Chips fall on the rack and rail along which a gantry's carriage travels at up to 1.5 m/s. We need something at each corner of the carriage to push them ahead. It is carried on the flat end of an arm, whose free edge runs square to the bridge's seat face. Measure from that face, and from the arm's free edge.
- Arm: M5 threads 12 and 31 mm from the seat face, 20 mm in from the free edge.
- Upper corners: the rack's tooth tips lie 20 mm beyond the free edge; the rack is 24 mm deep from the seat face.
- Lower corners: the rail's edge lies 23.5 mm beyond, with a 3 mm high shoulder beside it on the seat face.

It must never touch rack, rail or shoulder. One shape for all corners. Eight a machine, 320 a year.

The tightest corner sets the reach. The tooth tips are 20 mm beyond the arm's edge, so the plate goes 18 mm beyond it and runs 2 mm above them. At the lower corners the same plate passes the rail with 5.5 mm. Toward the bridge it stops 5 mm short of the seat face, which clears the 3 mm shoulder by 2 mm.

From there it is 35 mm wide, so it covers most of the rack's depth and goes on past its front. With the part that lies on the arm it is 53 mm high.

It only pushes loose chips, so 3 mm S235 sheet on two M5 screws is stiff enough. The 5.5 mm holes are in line, parallel to the arm's edge, and keep the plate from swinging into the teeth.

The plate is flat, so it can be turned over for the opposite corners. It is laser-cut with 3 mm corner radii, tumbled and painted.

The part in FreeCAD (millimetres):

```python
"""Wiper. Pushes chips ahead of the carriage; it runs clear of rack and rail.

The bridge's seat face lies at x = -70 and the arm's free edge at y = 145; rack or rail lies beyond that edge, toward -y.
"""

import FreeCAD as App
import Part
from FreeCAD import Vector

CLEAR = {4: 4.5, 5: 5.5, 6: 6.6, 8: 9, 10: 11, 12: 13.5, 16: 17.5, 24: 26}  # clearance holes, ISO 273
COVER_T = 3
WIPER_X, WIPER_Z, WIPER_SCREWS = (-65, -30), (127, 180), [(x, 165) for x in (-58, -39)]


def drill(shape, places, d, depth):
    holes = [Part.makeCylinder(d / 2, depth, p, Vector(0, 0, -1)) for p in places]
    return shape.cut(holes)


def block(x, y, z):
    """A box from and to these coordinates."""
    return Part.makeBox(x[1] - x[0], y[1] - y[0], z[1] - z[0], Vector(x[0], y[0], z[0]))


wiper = block(WIPER_X, WIPER_Z, (-COVER_T / 2, COVER_T / 2))
wiper = wiper.makeFillet(3, [e for e in wiper.Edges if e.BoundBox.ZLength > COVER_T / 2])
wiper = drill(wiper, [Vector(x, y, COVER_T / 2) for x, y in WIPER_SCREWS], CLEAR[5], COVER_T)

result = wiper
Part.show(result)
```
